The skeleton of a left hand prosthesis carries fingers, thumb drive, circuit board and shells; 150 a year. Datum: wrist axis, x toward the little finger, y toward the arm, z out of the back.

A wrist plate meets it at y = -3, with M3 screws at x, z (±7, -11.3) and (±11.5, -2.8), and 2 mm dowels at (±5.5, -5.8). Four leads enter at its centre. Finger springs, 2 mm thick, screw up from below by M2.5 pairs 8 mm apart, centred at x, y (-24.8, -49.4), (-6.2, -55), (14, -52) and (31.7, -40.5). Their tops lie at z = -9.5, the last at -11.5. Thumb-drive brackets stand at z = -11.5 on M2 screws at x = -4 and 24.5, y = -12 and -26. Three board spacers (M2) at x, y (15, -9.8), (-15, -38.8) and (22, -37.5), and three M2 shell screws at (-23.6, -42), (31, -34) and (4, -57), need seats at z = 0.5.

A knock brings 5 N m to one finger's screws and 7.5 N m to the wrist.

The interfaces lie at several heights, and most are threads that must agree in position. I mill the frame from one 7075 block. Bent sheet would need added bosses, and a casting would need all these faces machined anyway, with a tool to pay for over 150 pieces a year.

A 3 mm web from z = -14.5 to -11.5 forms the floor under the thumb drive. Two ribs, 3 mm wide and 4 mm high, stiffen it from wrist to fingers between the brackets.

The finger springs hang under a raised bar. It is 5 mm thick over three of them and 7 mm over the lower, little-finger seat, so M2.5 screws find at least 4 mm of thread. The web's front edge follows the springs' rear ends.

At the wrist a beam 15 mm high and 6.8 mm deep gives the M3 screws and dowels their depth. A notch 12 mm wide in its top lets the leads through. Round 5.6 mm posts carry board and shells, and the rest is cut away for weight.

CAD program (build123d, mm):

```python
"""Palm frame."""

import math
from functools import cache
from build123d import *

LEAD_IN = 0.3
PITCHES = {1.6: 0.35, 2: 0.4, 2.5: 0.45, 3: 0.5}
CLEAR_M2 = 2.2
SINK_M2 = 4.5
MIDDLE = (44, 6.5)
FOOT = 7
FOOT_SCREW = (-7.3, 4)
FOOT_SCREW_D = 2.5
KNUCKLES = {"index": (-29, -71, -2.5, -8.5), "middle": (-7.5, -77, -2.5, -3.5), "ring": (15, -74, -2.5, 2.5), "little": (37, -62, -4.5, 7.5)}
SWING_AXIS = (-19.5, -19, -7)
DOWEL_D = 2
DOWEL_HOLE = 3.2
BRACKET_X = (15.5, MIDDLE[0])
BRACKET_SCREW = 7
LEAF_HALF = 6.8
ROOT = (-19, -25)
ROOT_GAP = 0.1
ROOT_SHIFT = {"index": 1, "middle": 0, "ring": 0, "little": -2.5}
FRAME_BOTTOM, WEB_TOP, RIB_TOP, BAR_TOP, FRAME_TOP = -14.5, -11.5, -7.5, -4.5, 0.5
BEAM_X, BEAM_Y, BEAM_NOTCH = (-15, 15), (-9.8, -3), (12, -3)
FRAME_EDGE_LEFT = [(-28, -46, 1), (-28, -35.5, 3), (-9, -35.5, 4), (-9, BEAM_Y[0], 2.1), (BEAM_X[0], BEAM_Y[0], 1), (BEAM_X[0], BEAM_Y[1], 1)]
FRAME_EDGE_RIGHT = [(16.5, -3, 2), (28.5, -10, 4), (29.5, -25, 10), (36, -32.5, 4), (36, -36.5, 1)]
BAR_REAR, BAR_MIDDLE = [(37.5, -33, 2), (13.5, -34.5, 1), (13.5, -42.5, 2.2), (-30.6, -42.5, 2)], -46
FRAME_RIBS, RIB_WIDTH, POST_D = [(4, -7.5, 4, -43), (15, -9.8, 15, -43)], 3, 5.6
BOARD_POSTS = [(15, -9.8), (-15, -38.8), (22, -37.5)]
SHELL_POSTS = [(-23.6, -42), (31, -34), (4, -57)]
PLATE_TAP = 4.8
PLATE_SCREWS, PLATE_DOWELS = [(-7, -11.3), (7, -11.3), (-11.5, -2.8), (11.5, -2.8)], [(-5.5, -5.8), (5.5, -5.8)]
STANDOFF_STUD = 3.5


def rounded(corners):
    """A face inside corners (x, y) or (x, y, radius)."""
    points, runs = [Vector(c[0], c[1]) for c in corners], []
    for k, (corner, p) in enumerate(zip(corners, points)):
        r = corner[2] if len(corner) > 2 else 0
        a, b = (points[k - 1] - p).normalized(), (points[(k + 1) % len(points)] - p).normalized()
        half = math.acos(max(-1, min(1, a.dot(b)))) / 2
        runs.append([p + a * (r / math.tan(half)), p + (a + b).normalized() * (r / math.sin(half) - r), p + b * (r / math.tan(half))] if r else [p])
    return closed(runs)


def closed(runs):
    edges = []
    for run, following in zip(runs, runs[1:] + runs[:1]):
        if len(run) == 3:
            edges.append(Edge.make_three_point_arc(*run))
        if (run[-1] - following[0]).length > 1e-6:
            edges.append(Edge.make_line(run[-1], following[0]))
    face = Face(Wire(edges))
    return face if face.normal_at().Z > 0 else -face


def turned(profile, axis=Axis.Z, mode=Mode.ADD):
    """Revolves a half section of corners (r, along) or (r, along, radius) about the axis."""
    plane = Plane(axis.position, x_dir=(across := Plane(axis.position, z_dir=axis.direction).x_dir), z_dir=across.cross(axis.direction))
    with BuildSketch(mode=Mode.PRIVATE) as section:
        add(rounded(profile))
    return revolve(plane * section.sketch, axis, mode=mode)


def bore(at, way, d, depth, mouth=0.0, point=False):
    """Cuts a hole from a point on the surface; mouth is the diameter of its 90 degree lead-in."""
    lead_in = [(mouth / 2, 0), (d / 2, (mouth - d) / 2)] if mouth else [(d / 2, 0)]
    cone = d / 2 / math.tan(math.radians(59)) if point else 0
    turned([(0, 0), *lead_in, (d / 2, depth), (0, depth + cone)], Axis(at, way), Mode.SUBTRACT)


def prism(face, plane, start, end, mode=Mode.ADD):
    """Extrudes a face, laid on the plane, between two heights above it."""
    return extrude(plane.offset(start) * face, amount=end - start, dir=plane.z_dir, mode=mode)


def oblong(x0, x1, y0, y1, r=0):
    return rounded([(x0, y0, r), (x1, y0, r), (x1, y1, r), (x0, y1, r)])


def disc(x, y, d):
    return Face(Wire.make_circle(d / 2, Plane((x, y, 0))))


def knuckle_frame(finger):
    x, y, z, fan = KNUCKLES[finger]
    return Pos(x, y, z) * Rot(0, 0, fan - 90)


def under(finger, x, y):
    """Where a point measured from a finger's knuckle, x toward its tip, lies in the palm's plan."""
    return tuple((knuckle_frame(finger) * Pos(x, y)).position)[:2]


def on_root(finger, x, y):
    return under(finger, x, y + ROOT_SHIFT[finger])


def leaf_top(finger):
    return KNUCKLES[finger][2] - FOOT


def root_screws(*fingers):
    return [on_root(f, sum(ROOT) / 2, side * FOOT_SCREW[1]) for f in fingers for side in (-1, 1)]


def frame_outline():
    """The web. The finger springs' rear edges lie against its front."""
    behind = lambda finger, side, r: (*on_root(finger, ROOT[1] - ROOT_GAP, side * LEAF_HALF), r)
    web = rounded([*FRAME_EDGE_RIGHT[:-1], (FRAME_EDGE_RIGHT[-1][0], -60), (FRAME_EDGE_LEFT[0][0], -60), *FRAME_EDGE_LEFT[1:]])
    return (web - rounded([behind("little", 1, 0), behind("little", -1.05, 2.1), behind("ring", 1, 2), behind("index", -1, 0), (-40, -70),
                           (50, -70)])).face()


def bar_outline():
    """The raised bar under which the finger springs' roots are screwed, with a tie to each of the two posts beside it."""
    bar = rounded([*((*on_root(f, ROOT[0], y), 2.2) for f in KNUCKLES for y in (-LEAF_HALF, LEAF_HALF)), *BAR_REAR])
    return (bar + [oblong(x - POST_D / 2, x + POST_D / 2, *sorted((y, BAR_MIDDLE))) for x, y in (BOARD_POSTS[1], SHELL_POSTS[2])]).face()


BRACKET_SCREWS = [(SWING_AXIS[0] + x, SWING_AXIS[1] + y) for x in BRACKET_X for y in (-BRACKET_SCREW, BRACKET_SCREW)]


@cache
def make_palm_frame():
    with BuildPart() as frame:
        prism(frame_outline(), Plane.XY, FRAME_BOTTOM, WEB_TOP)
        prism(bar_outline(), Plane.XY, leaf_top("index"), BAR_TOP)
        prism(bar_outline() & frame_outline(), Plane.XY, WEB_TOP, BAR_TOP)
        # The little finger's seat lies lower; its step runs beside the ring finger's spring
        step = [(-50, 0), (ROOT[1] - 3, 0), (ROOT[1] - ROOT_GAP, LEAF_HALF + 1), (0, LEAF_HALF + 1), (0, 40), (-50, 40)]
        prism(bar_outline() & rounded([under("ring", *p) for p in step]), Plane.XY, leaf_top("little"), BAR_TOP)
        with BuildSketch(Plane.XY.offset(WEB_TOP)):
            for x0, y0, x1, y1 in FRAME_RIBS:
                SlotCenterPoint(((x0 + x1) / 2, (y0 + y1) / 2), (x1, y1), RIB_WIDTH)
        extrude(amount=RIB_TOP - WEB_TOP)
        # Beam for the wrist plate, with a notch for the wrist's leads
        prism(frame_outline() & oblong(BEAM_X[0] - 1, BEAM_X[1], BEAM_Y[0], 0), Plane.XY, WEB_TOP, FRAME_TOP)
        prism(oblong(-BEAM_NOTCH[0] / 2, BEAM_NOTCH[0] / 2, BEAM_Y[0] - 1, 0), Plane.XY, BEAM_NOTCH[1], FRAME_TOP, Mode.SUBTRACT)
        for x, y in BOARD_POSTS:
            prism(disc(x, y, POST_D), Plane.XY, WEB_TOP, FRAME_TOP)
            bore((x, y, FRAME_TOP), (0, 0, -1), 2, STANDOFF_STUD + 0.8)
            bore((x, y, FRAME_TOP), (0, 0, -1), 2 - PITCHES[2], STANDOFF_STUD + 2, point=True)
        for x, y in SHELL_POSTS:
            prism(disc(x, y, POST_D), Plane.XY, FRAME_BOTTOM, FRAME_TOP)
            bore((x, y, FRAME_TOP), (0, 0, -1), CLEAR_M2, FRAME_TOP - FRAME_BOTTOM)
        for x, y in root_screws(*KNUCKLES):
            bore((x, y, BAR_TOP), (0, 0, -1), FOOT_SCREW_D, BAR_TOP - WEB_TOP)
        for x, y in BRACKET_SCREWS:
            bore((x, y, FRAME_BOTTOM), (0, 0, 1), CLEAR_M2, WEB_TOP - FRAME_BOTTOM, SINK_M2)
        for x, z in PLATE_SCREWS:
            bore((x, BEAM_Y[1], z), (0, -1, 0), 3, PLATE_TAP)
            bore((x, BEAM_Y[1], z), (0, -1, 0), 3 - PITCHES[3], PLATE_TAP + 0.8, point=True)
        for x, z in PLATE_DOWELS:
            bore((x, BEAM_Y[1], z), (0, -1, 0), DOWEL_D, DOWEL_HOLE, DOWEL_D + 2 * LEAD_IN, point=True)
    return frame.part


result = make_palm_frame()
```
